Fixed 3 mm steel pins carry the gears in a small servo. Three of the pins' ends are held in moulded nylon bosses by bushes, so 60,000 a year for 20,000 servos.
- The pin enters by hand and must pull out again when gears are changed. It reaches at least 2 mm into the bush.
- The boss is 8.4 mm across outside. Its blind pocket is moulded to suit the bush.
- From the pocket's floor to the face that the gears run against is 3 mm, within 0.02, since this sets the gears' end float.
- The heaviest loaded bush takes about 270 N sideways at stall.
- The gears' end faces, of hardened steel, rub on the bush at up to 2,200 rpm, in grease.

Held directly in nylon, the pin would press with 270 / (3 x 2) = 45 MPa and slowly widen its hole. A bush 5 mm across spreads the same force to about 20 MPa and leaves the boss a 1.7 mm wall.

Brass suits both jobs: it gives the pin a firm hole and the turning gears a face that wears well against hardened steel. It also turns quickly from bar, which matters at 60,000 a year.

The outside is knurled to 5.06 mm, for a press into a 5 mm pocket. The bore is 3.03 mm, so the pin slides in and out by hand. The length is 3 mm, held to 0.02 as asked.

Both ends have the same 0.2 mm chamfers, so the bush can be pressed in either way round.

The model, in CadQuery:

```python
"""Pin bush. Knurled outside, and drawn plain over the knurl."""

import cadquery as cq

PLASTIC_PRESS = 0.06
PIN_BUSH_D = 5
PIN_BUSH_BORE = 3.03
PIN_BUSH_L = 3

bush = (
    cq.Workplane("XY")
    .circle((PIN_BUSH_D + PLASTIC_PRESS) / 2)
    .circle(PIN_BUSH_BORE / 2)
    .extrude(PIN_BUSH_L)
    .edges("%CIRCLE")
    .chamfer(0.2)
)

result = bush
```
